At the foot of a spray robot's hanging tube, hose fittings stick up on either side. A folded strip of 1.5 mm mild steel, 51 mm wide, shields each group from above and in front. We need the pieces that shut its open sides and stiffen it; each shield takes two, so 1,440 a year. Datum: the foot plate and the tube's flat face. The strip's outer face stands 71.9 mm from the tube and rises 77 mm. There it bends, with a 3.1 mm outside radius, and slopes in to meet the tube at 173 mm. A weld with 4 mm legs runs in the corner between tube and foot plate. The shield unscrews for service. Hot agent mist hits it every shot, and it is painted.

The sides only keep mist out and hold the strip's angle, so flat plates are enough. Folding them on as flanges would mean notching and closing the flange at the strip's slanted bend; separate plates avoid that. They are laser-cut from 1.52 mm sheet, matching the strip, so the weld does not burn through one side first.

The outline follows the strip's outer face, including the 3.1 mm radius at the knee. The plate covers the strip's edge, and the joint is welded along the outside corner.

The back edge runs straight up the tube, to close the gap. Its lower corner is cut off 5 x 5 mm. A sharp corner would sit on the 4 mm weld and hold the whole shield off the tube; the cut passes the bead by about 0.7 mm. The upper end is 1.5 mm wide, not a point.

The part in build123d (millimetres):

```python
"""Foot gusset.

x runs up from the foot plate, y from the strip's outer face in to the tube's flat face at 71.9, z through the sheet.
"""

from build123d import *

THIN, TRAY_T, SHEET, STOUT = 1.52, 2.66, 3.04, 4.76  # sheet, plate, bar and tube have the nearest inch sizes
BEND_R = {THIN: 1.6, TRAY_T: 2.7, SHEET: 3, STOUT: 5}
TUBE = 76.2
SHROUD_OUT = 110
SHROUD_KNEE = 77
SHROUD_TOP = 173
GUSSET_SNIPE = 5  # the gussets' inner corner clears the weld between tube and foot plate


def outline(points, plane=Plane.XY):
    """A face through corners (x, y), or (x, y, radius) where they are rounded."""
    face = Face(Wire.make_polygon([p[:2] for p in points]))
    for x, y, r in (p for p in points if len(p) > 2):
        face = face.fillet_2d(r, [face.vertices().sort_by_distance((x, y, 0))[0]])
    return plane.location * face


def slab(points, z0, z1, mode=Mode.ADD, plane=Plane.XY):
    extrude(outline(points, plane.offset(z0)), z1 - z0, dir=plane.z_dir, mode=mode)


def knee(t):
    """What a square bend takes from each outside size."""
    return t + BEND_R[t]


SHROUD_REACH = SHROUD_OUT - TUBE / 2 - THIN

tube = SHROUD_REACH + THIN
with BuildPart() as part:
    slab([(0, 0), (SHROUD_KNEE, 0, knee(THIN)), (SHROUD_TOP, SHROUD_REACH), (SHROUD_TOP, tube), (GUSSET_SNIPE, tube), (0, tube - GUSSET_SNIPE)], 0, THIN)

result = part.part
```
